- Supports the rear of a horizontal steam vessel on the machine's floor. The front of the vessel is held by a plate.
- Datum: x from the vessel's axis, y back from the front plate's front face, z up from the floor.
- Vessel: 316L shell, 193 mm outside radius, lowest line at z 52.8.
- Floor: M6 fixing points at x ±165, y 668.
- The insulation has a slot for the support from y 640.5 to 652.5, reaching 50° to each side of the lowest line.
- A water socket on the lowest line ends at y 631, and its pipe runs across the floor at y 620. The shell's rear weld is at y 670.
- Load: at most 60 kg, counting vessel, water and bottles. The vessel must not roll sideways.
- The shell warms from 20 to 134 °C and grows lengthwise from the front plate, at y 15.
- 600 a year.

The insulation leaves a slot only 12 mm wide, so the support is a single upright web that turns into a foot below. It is laser-cut and folded from 3 mm 304, which welds well to the 316L shell.

- **Saddle:** the web's upper edge is cut to the shell's 193 mm radius and reaches 45° up each side. That carries the weight over about 270 mm of width and stops the vessel rolling. 60 kg on 3 x 270 mm is under 1 MPa.
- **Position:** the web's front face is at y 645, 14 mm behind the water socket and clear of the shell's rear weld.
- **Foot:** it points backwards, away from the water pipe, and is 380 mm wide to reach both fixing points.
- **Heat:** the shell grows 630 x 0.000016 x 114 = 1.1 mm between plate and cradle. One thin web square to the axis resists this less than a box would. Web, foot and floor must flex together; whether they give enough has to be tested.

CAD program (build123d, mm):

```python
"""Cradle. y is the brief's, but here the vessel's axis lies at x = -77 and the top of the floor at z = 44.2."""

from itertools import pairwise
from math import copysign, cos, radians, sin
from build123d import *

BOTTOM = 40
TOP = 540
MID = (BOTTOM + TOP) / 2
SKIN = 1.2
HEAVY = 3
HEAVY_R = 4
BASE_Z = BOTTOM + SKIN
DECK = BASE_Z + HEAVY
XC = -77
BORE = 190
SHELL_T = 3
SHELL_R = BORE + SHELL_T
CRADLE_Y, CRADLE_ARC, CRADLE_HALF = 645, 45, 190
X, Y, Z = Vector(1, 0, 0), Vector(0, 1, 0), Vector(0, 0, 1)
CUT = Mode.SUBTRACT
KEEP = Mode.INTERSECT
UP = (Align.CENTER, Align.CENTER, Align.MIN)


def seat(at, way, x=None):
    return Plane(at, x_dir=x, z_dir=way).location


def radial(angle):
    return Vector(sin(radians(angle)), 0, -cos(radians(angle)))


CRADLE_SCREWS = [(XC + dx, CRADLE_Y + 23, DECK + HEAVY) for dx in (-165, 165)]


def across(axis, at):
    return Plane.YZ.offset(at) if axis == X else Plane.XZ.offset(-at) if axis == Y else Plane.XY.offset(at)


def outline(points, plane=Plane.XY):
    """A polygon; a third number rounds that corner."""
    with BuildSketch(plane) as s:
        Polygon(*[p[:2] for p in points], align=None)
        for u, v, r in (p for p in points if len(p) > 2 and p[2]):
            fillet(s.vertices().sort_by_distance((u, v, 0))[0], r)
    return s.sketch


def plate(axis, points, span, mode=Mode.ADD):
    extrude(outline(points, across(axis, span[0])), span[1] - span[0], dir=axis, mode=mode)


def rods(places, way, d, length, mode=Mode.ADD, end=None):
    with Locations(*[seat(p, way) for p in places]):
        Cone(d / 2, end / 2, length, align=UP, mode=mode) if end else Cylinder(d / 2, length, align=UP, mode=mode)


def holes(places, way, d, depth, end=None):
    rods(places, way, d, depth, CUT, end)


def folded(axis, line, t, span, r=None):
    """Sheet of thickness t on the left of a line, with square bends of inside radius r."""
    line, r = [Vector(p) for p in line], r or t
    left = [Z.cross(b - a).normalized() * t for a, b in pairwise(line)]
    turns = [0, *(copysign(1, a.cross(b).Z) for a, b in pairwise(left)), 0]
    far = [p + s for p, s in zip(line, [left[0], *(a + b for a, b in pairwise(left)), left[-1]])]
    sides = [[(p.X, p.Y, abs(k) * (r + t * (k == outer))) for p, k in zip(side, turns)] for side, outer in ((line, 1), (far, -1))]
    plate(axis, sides[0] + sides[1][::-1], span)


horn = radial(CRADLE_ARC) * SHELL_R
with BuildPart() as p:
    folded(X, [(CRADLE_Y, MID + horn.Z), (CRADLE_Y, DECK), (CRADLE_Y + 38, DECK)], HEAVY, (XC - CRADLE_HALF, XC + CRADLE_HALF), HEAVY_R)
    side = [(CRADLE_HALF, DECK), (CRADLE_HALF, DECK + 30), (horn.X + 8, MID + horn.Z)]
    plate(Y, [(XC + x, z) for x, z in side] + [(XC - x, z) for x, z in side[::-1]], (CRADLE_Y, CRADLE_Y + 38), KEEP)
    holes([(XC, CRADLE_Y, MID)], Y, 2 * SHELL_R, HEAVY)
    holes(CRADLE_SCREWS, -Z, 7, HEAVY)

result = p.part
```
